- Datum: shoulder axis J2; z along the arm, x forward, y along the axis. The arm lies on the −y side. Angles run from x toward z.
- J2 reducer output: face y −100, spigot Ø180; M12 at radius 71 (−18°, 0°, 18°) and radius 49 about 90°, 210° and 330°; pin 10 at radius 62, 270°.
- J3 reducer output at z 730: face y −112, spigot Ø140; M14 at radius 47, 0° and ±31°, and opposite; pin 10 at 90°.
- Fixed shoulder stops, padded, at radius 146, y −62 to −96: they must meet the arm 7° either side of its centre line, with 17.5 kN.
- Elbow buffer Ø40: M12 at (0, 602), foot y −116, 8 kN.
- A Ø31 harness runs inside, in by the lower end and out by the upper. Saddles 60 × 42 × 16 at x/z (−25, 99) and (−12, 640), M5 at ±24.
- Under the J2 screws lie three steel plates, 3 thick, one for each group of four. Slots for the zero gauge face the turret's at 135° about J2 and the elbow's at 180° about J3. An M4 earth screw sits in the lower hub at radius 64, 150°, and an M10 grease plug on each axis.
- J2 moment: 950 N m held, 2,550 peak. It must bend little.
- 600 a year.

Held at one side only, the arm is bent and twisted at once, so I make it a closed box and run the harness through it. Ductile iron is more than twice as stiff as aluminium and stands the stop's blows. A cored sand casting gives the bowed box with 7 to 8 mm walls in one piece.

The lower hub is Ø196 with a 30 mm floor, the upper has a 22 mm floor. Both are open on the outside, so a key reaches the output screws and the harness gets in and out. Nine M12 at 71 mm and three at 49 mm, at about 61 kN preload and 0.15 friction, slip only at some 7,000 N m.

The stop lug has radial flanks 7° from its middle, so the pads meet it square. A gusset ties it to the hub, and a rib across the inside carries its force to the front and back walls. The buffer gets a Ø34 boss with an 18 mm deep thread. Inside, flat seats take the saddles, whose screws enter from outside.

The M10 for a lifting eye, in the front of the upper hub, has a Ø30 boss with a flat, milled face at x 79. The wall alone would give it 7 mm of thread, and on the round hub the eye's collar would find no flat to bear on; the boss gives the eye its 17 mm of thread. It is centred on the parting, so that it is not undercut in the sand.

The model, in build123d:

```python
"""Upper arm."""

import math
from collections import namedtuple
from functools import cache
from build123d import *

UPPER_ARM = 730
DRAFT, LEAD_IN = 1.2, 0.5
PITCH = {3: 0.5, 4: 0.7, 5: 0.8, 6: 1, 8: 1.25, 10: 1.5, 12: 1.75, 14: 2, 16: 2}
CLEAR = {3: 3.4, 4: 4.5, 5: 5.5, 6: 6.6, 8: 9, 10: 11, 12: 13.5, 14: 15.5, 16: 18}
CENTRE = [(0, 0)]
DOWELS = {5: 12, 10: 16}  # diameter and length; half of each stands in either piece
ZERO_SLOT = 6  # a flat gauge lies in the slots on both sides of a joint when its axis stands at zero
Cut = namedtuple("Cut", "kind d axis points start end")


def polar(radius, angle, centre=(0, 0)):
    return centre[0] + radius * math.cos(math.radians(angle)), centre[1] + radius * math.sin(math.radians(angle))


def corners(points):
    """The outline of an anticlockwise polygon (u, v, corner radius). Hollow corners get a negative radius."""
    circles = []
    for k, (u, v, r) in enumerate(points):
        here = Vector(u, v)
        a, b = ((Vector(*p[:2]) - here).normalized() for p in (points[k - 1], points[(k + 1) % len(points)]))
        centre = here + (a + b) * (r / abs(a.cross(b).Z))
        circles.append((centre.X, centre.Y, math.copysign(r, -a.cross(b).Z)))
    return circles


def dowel_holes(d, axis, points, face, way):
    return Cut("ream", d, axis, points, face, face + way * (DOWELS[d] / 2 + 0.5))


def zero_slot(axis, angle, radii, face, depth, centre=(0, 0)):
    return Cut("slot", ZERO_SLOT, axis, [polar(r, angle, centre) for r in radii], face, face + depth)


def earth_seat(axis, at, face):
    """A bare spot face and the thread for an earth screw, which goes in along the axis."""
    return Cut("sink", 12, axis, [at], face - 3, face), Cut("tap", 4, axis, [at], face, face + 9)


def both_sides(points):
    return points + [(-u, *rest) for u, *rest in points[::-1] if u]


J2_FACE = -100
J2_ZERO = 135
J2_STOP_RADIUS, LUG_FLANK = 146, 7  # the arm's lug has radial flanks, this many degrees from its middle
ARM_PARTING, ARM_WALL = -163, 8
ARM_CROWN = [(-166, -102), (-198, 0), (-221, 100), (-232, 200), (-234, 330), (-226, 460), (-208, 590), (-183, 730), (-166, 804)]  # (y, z)
ARM_ROWS = [(0, -94, 86, -112, -199), (100, -96, 61, -121, -222), (200, -98, 42, -131, -233), (330, -96, 28, -142, -235),
            (460, -86, 27, -145, -227), (590, -69, 42, -136, -209), (730, -62, 65, -124, -184)]  # z, back, front, inner and outer face
FLUTE, FLUTE_RADIUS = [(-26, -229, 146), (-34, -227, 250), (-35, -225, 360), (-29, -219, 470), (-17, -213, 574)], 45
LOWER_HUB, UPPER_HUB = (196, 176, -130), (138, 122, -134)  # outside, pocket, floor
J3_FACE = -112
J2_GROUPS = (90, 210, 330)
J2_GROUP = [(49, 0), (71, -18), (71, 0), (71, 18)]
WASHER_PLATES = {a: [(*polar(r, a + b), 11) for r, b in J2_GROUP] for a in (0, *J2_GROUPS)}
WASHER_SEAT_PLAY = 2
J2_OUTPUT_SCREWS = [(u, v) for a in J2_GROUPS for u, v, _ in WASHER_PLATES[a]]
J3_OUTPUT_SCREWS = [polar(47, a + b) for a in (0, 180) for b in (-31, 0, 31)]
J2_DOWEL, J3_DOWEL, J3_ZERO = [polar(62, 270)], [polar(47, 90)], 180
ARM_PADS = [(-28, 130, -230), (-16, 590, -214)]  # x, z, face
ARM_CLAMPS = [(-25, 99, -208, -219), (-12, 640, -187, -198)]  # x, z, seat inside, seat of the screws
CLAMP_SCREWS = (-24, 24)
ARM_LUG = corners(both_sides([(r * math.tan(math.radians(LUG_FLANK)) + 1, r, round_off)  # at its root, with 1 for the draft
                              for r, round_off in ((J2_STOP_RADIUS - 24, 6), (J2_STOP_RADIUS + 20, 9))]))
ARM_LUG_END = -68
LUG_GUSSET = corners([(-128, 92, 2), (-104, 92, 2), (ARM_LUG_END, 128, 2), (-128, 128, 2)])  # (y, z): down to the hub
LUG_RIB = corners([(-120, 96, 2), (-120, 200, 2), (-156, 164, 12), (-156, 126, 12)])  # inside, it carries the lug to the front and back walls
ARM_EARTH, ARM_EARTH_SEAT = polar(64, 150), -137  # on a boss in the lower hub
J3_BUFFER_AT, J3_BUFFER_SEAT = (0, UPPER_ARM - 128), -116
ARM_EYE, ARM_EYE_SEAT = (ARM_PARTING, UPPER_ARM), 79  # (y, z) and face of the boss for a lifting eye, whose thread is 17 long
ARM_CUTS = [
    Cut("seat", 180, "y", CENTRE, J2_FACE + 3, J2_FACE),
    Cut("seat", 140, "y", [(0, UPPER_ARM)], J3_FACE + 2, J3_FACE),
    dowel_holes(10, "y", J2_DOWEL, J2_FACE, -1), dowel_holes(10, "y", [(x, z + UPPER_ARM) for x, z in J3_DOWEL], J3_FACE, -1),
    zero_slot("y", J2_ZERO, (103, 88), J2_FACE + 3, -3), zero_slot("y", J3_ZERO, (98, 80), J3_FACE + 2, -5, (0, UPPER_ARM)),
    Cut("tap", 5, "x", [(J3_FACE - 3.5, UPPER_ARM)], 93, 83),
    Cut("thread", 10, "x", [ARM_EYE], ARM_EYE_SEAT, UPPER_HUB[1] / 2 - 1),
    Cut("tap", 12, "y", [J3_BUFFER_AT], J3_BUFFER_SEAT, J3_BUFFER_SEAT - 18),
    Cut("drill", CLEAR[12], "y", J2_OUTPUT_SCREWS, J2_FACE, LOWER_HUB[2] - 2),
    Cut("drill", CLEAR[14], "y", [(x, z + UPPER_ARM) for x, z in J3_OUTPUT_SCREWS], J3_FACE, UPPER_HUB[2] - 2),
    Cut("thread", 10, "y", CENTRE, J2_FACE, LOWER_HUB[2] - 2),
    Cut("thread", 10, "y", [(0, UPPER_ARM)], J3_FACE, UPPER_HUB[2] - 2),
    *earth_seat("y", ARM_EARTH, ARM_EARTH_SEAT),
    Cut("sink", 23, "y", [(x, z + UPPER_ARM) for x, z in J3_OUTPUT_SCREWS], UPPER_HUB[2] - 4, UPPER_HUB[2]),
    *(Cut("tap", 6, "y", [(x - 24, z), (x + 24, z)], y, y + 6) for x, z, y in ARM_PADS),
    *(Cut("sink", 11, "y", [(x + u, z) for u in CLAMP_SCREWS], head - 5, head) for x, z, y, head in ARM_CLAMPS),
    *(Cut("drill", CLEAR[5], "y", [(x + u, z) for u in CLAMP_SCREWS], head, y) for x, z, y, head in ARM_CLAMPS)]
AXES = {"x": (Vector(0, 1, 0), Vector(0, 0, 1), Vector(1, 0, 0)),
        "y": (Vector(1, 0, 0), Vector(0, 0, 1), Vector(0, 1, 0)),
        "z": (Vector(1, 0, 0), Vector(0, 1, 0), Vector(0, 0, 1))}
CUT = Mode.SUBTRACT


def spot(axis, point, w):
    u, v, n = AXES[axis]
    return u * point[0] + v * point[1] + n * w


def seat(axis, point, w, way=1, turn=0):
    """A place on a face that looks along the axis (way 1) or against it (way -1)."""
    return Plane(spot(axis, point, w), x_dir=spot(axis, polar(1, turn), 0), z_dir=AXES[axis][2] * way).location


def rod(axis, d, start, end, at=(0, 0), end_d=None):
    plane = Plane(seat(axis, at, start, math.copysign(1, end - start), -90))
    return Solid.make_cylinder(d / 2, abs(end - start), plane) if end_d is None else Solid.make_cone(d / 2, end_d / 2, abs(end - start), plane)


def boss(axis, d, root, face, at=(0, 0), draft=DRAFT):
    return rod(axis, d + 2 * abs(face - root) * math.tan(math.radians(draft)), root, face, at, d)


def block(x0, x1, y0, y1, z0, z1):
    return Solid.make_box(x1 - x0, y1 - y0, z1 - z0, Plane((x0, y0, z0)))


def arcs(circles, grow=0):
    """For each circle of an outline: where the band meets it, its middle, where it leaves, and the radius."""
    normals = []
    for (u, v, r), (p, q, s) in zip(circles, circles[1:] + circles[:1]):
        normals.append(math.degrees(math.atan2(q - v, p - u) - math.acos((r - s) / math.hypot(p - u, q - v))))
    out = []
    for k, (u, v, r) in enumerate(circles):
        sweep = (normals[k] - normals[k - 1]) % 360 - (360 if r < 0 else 0)
        out.append((*(polar(r + grow, normals[k - 1] + f * sweep, (u, v)) for f in (0, 0.5, 1)), r + grow))
    return out


def band(axis, circles, w, grow=0):
    bends, edges = arcs(circles, grow), []
    for (a, m, b, _), following in zip(bends, bends[1:] + bends[:1]):
        edges += [Edge.make_three_point_arc(*(spot(axis, p, w) for p in (a, m, b))), Edge.make_line(spot(axis, b, w), spot(axis, following[0], w))]
    return Wire(edges)


def slab(axis, circles, start, end, draft=0, edge=0, grow=0):
    """An outline drawn from start to end, narrowing by the draft, with the edge at its end rounded."""
    if draft:
        solid = Solid.make_loft([band(axis, circles, start, grow), band(axis, circles, end, grow - abs(end - start) * math.tan(math.radians(draft)))], True)
    else:
        solid = Solid.extrude(Face(band(axis, circles, start, grow)), AXES[axis][2] * (end - start))
    return solid.fillet(edge, [e for e in solid.edges() if abs(e.center().dot(AXES[axis][2]) - end) < 1e-4]) if edge else solid


def pillow(axis, circles, start, parting, end, draft=DRAFT, edge=0):
    """A slab with draft both ways from a parting."""
    return slab(axis, circles, parting, start, draft, edge) + slab(axis, circles, parting, end, draft, edge)


def spun(axis, profile, at=(0, 0)):
    """A profile of (radius, place along the axis, blend radius if any), revolved."""
    place = lambda p: spot(axis, (at[0], at[1] - p[0]), p[1])
    face = Face(Wire.make_polygon([place(p) for p in profile]))
    for p in profile:
        if len(p) > 2:
            face = face.fillet_2d(p[2], [face.vertices().sort_by_distance(place(p))[0]])
    return Solid.revolve(face, 360, Axis(spot(axis, at, 0), AXES[axis][2]))


def pilot_drill(cut):
    """Diameter of the drill before a tap or reamer, and how far its full diameter goes past the end."""
    return (cut.d - 0.2, 1.5) if cut.kind == "ream" else (round(cut.d - PITCH[cut.d] + 0.001, 1), 2.5 * PITCH[cut.d])


def holes(cuts):
    solids = []
    for cut in cuts:
        way, r = math.copysign(1, cut.end - cut.start), cut.d / 2
        if cut.kind == "slot":
            solids.append(slab(cut.axis, [(*p, r) for p in cut.points], cut.start, cut.end))
            continue
        profile = [(r + LEAD_IN, cut.start), (r, cut.start + way * LEAD_IN)] if cut.kind == "seat" else [(r, cut.start)]
        profile, tip = [(0, cut.start), *profile, (r, cut.end)], cut.end
        if cut.kind in ("tap", "ream"):
            d, more = pilot_drill(cut)
            profile += [(d / 2, cut.end), (d / 2, cut.end + way * more)]
            tip += way * (more + d / 2 * math.tan(math.radians(20)))
        elif cut.kind == "duct":
            tip += way * r * math.tan(math.radians(20))
        solids += [spun(cut.axis, profile + [(0, tip)], p) for p in cut.points]
    return solids


def blend(a, b, radius):
    """Two bodies of a casting, with a fillet along their seam."""
    whole = a + b
    return whole.fillet(radius, new_edges(a, b, combined=whole))


def arm_beam(wall=0):
    """The bowed beam between the hubs, or with a wall the channel inside it."""
    sections = []
    for z, back, front, inner, outer in ARM_ROWS:
        outer -= 0 if wall else 3
        points = [(back + 2, outer, 17), (front - 2, outer, 22), (front, ARM_PARTING, 40), (front - 1, inner, 14), (back + 1, inner, 14), (back, ARM_PARTING, 40)]
        sections.append(band("z", corners([(u, v, r if k > 1 or z < UPPER_ARM else 14) for k, (u, v, r) in enumerate(points)]), z, -wall))
    return Solid.make_loft(sections)


def arm_flute(wall=0):
    return Solid.make_loft([Wire.make_circle(FLUTE_RADIUS + wall, Plane((x, y - FLUTE_RADIUS, z), x_dir=(0, -1, 0))) for x, y, z in FLUTE])


def beyond_crown():
    line = Edge.make_spline([Vector(-150, y, z) for y, z in ARM_CROWN])
    a, b = line @ 0, line @ 1
    return Solid.extrude(Face(Wire([line, *Wire.make_polygon([b, (-150, -300, b.Z), (-150, -300, a.Z), a], close=False).edges()])), (300, 0, 0))


@cache
def arm_skin(stock=0):
    top = (0, UPPER_ARM)
    lower, upper = LOWER_HUB[0] / 2, UPPER_HUB[0] / 2
    hub = spun("y", [(0, J2_FACE + 3 + stock), (lower - 1, J2_FACE + 3 + stock), (lower + 0.5, ARM_PARTING), (lower - 1.5, -240), (0, -240)])
    lug = slab("y", ARM_LUG, -132, ARM_LUG_END, DRAFT, 3)
    with BuildPart() as part:
        add(blend(blend(arm_beam(), hub, 10), lug, 8))
        add(pillow("x", LUG_GUSSET, -13, 0, 13, 0, 1.5))
        add(spun("y", [(0, J3_FACE + 2 + stock), (92, J3_FACE + 2 + stock), (92.5, -121, 3), (upper - 1, -122, 5), (upper, ARM_PARTING), (upper - 1.5, -220), (0, -220)], top))
        add(beyond_crown(), mode=CUT)
        add(arm_flute(), mode=CUT)
        for a in (-30, 30, 90, 150, 210):  # ribs of the upper hub
            add(seat("y", top, -120, -1, a) * pillow("y", corners([(60, -4, 2), (94, -4, 2), (60, 36, 2)]), -3.5, 0, 3.5, 0, 1.5))
        for x, z, y in ARM_PADS:
            add(slab("y", [(x - 24, z, 12), (x + 24, z, 12)], y + 11, y - stock, 4))
        add(boss("y", 34, -142, J3_BUFFER_SEAT + stock, J3_BUFFER_AT, 4))
        add(boss("x", 30, UPPER_HUB[1] / 2, ARM_EYE_SEAT + stock, ARM_EYE))
    return part.part


@cache
def arm_room(stock=0):
    with BuildPart() as part:
        add(arm_beam(ARM_WALL) & block(-150, 150, -300, -133, 40, UPPER_ARM - 36))
        add(arm_flute(ARM_WALL - 1), mode=CUT)
        add([block(x - 60, x + 60, -300, y, z - 10, z + 10) for x, z, y, _ in ARM_CLAMPS], mode=CUT)
        for (_, pocket, floor), z in ((LOWER_HUB, 0), (UPPER_HUB, UPPER_ARM)):
            add(spun("y", [(0, floor - 1.5), (pocket / 2 + 1, floor - 1.5, 3), (pocket / 2 - 1.5, -250), (0, -250)], (0, z)))
        add([slab("x", LUG_RIB, -150, 150), boss("y", 14, LOWER_HUB[2], ARM_EARTH_SEAT - 2, ARM_EARTH, 15)], mode=CUT)
    return part.part


def washer_seats():
    return [slab("y", WASHER_PLATES[a], LOWER_HUB[2] - 4, LOWER_HUB[2], grow=WASHER_SEAT_PLAY) for a in J2_GROUPS]


with BuildPart() as part:
    add(arm_skin())
    add(arm_room(), mode=CUT)
    add(washer_seats(), mode=CUT)
    add(holes(ARM_CUTS), mode=CUT)

result = part.part
```
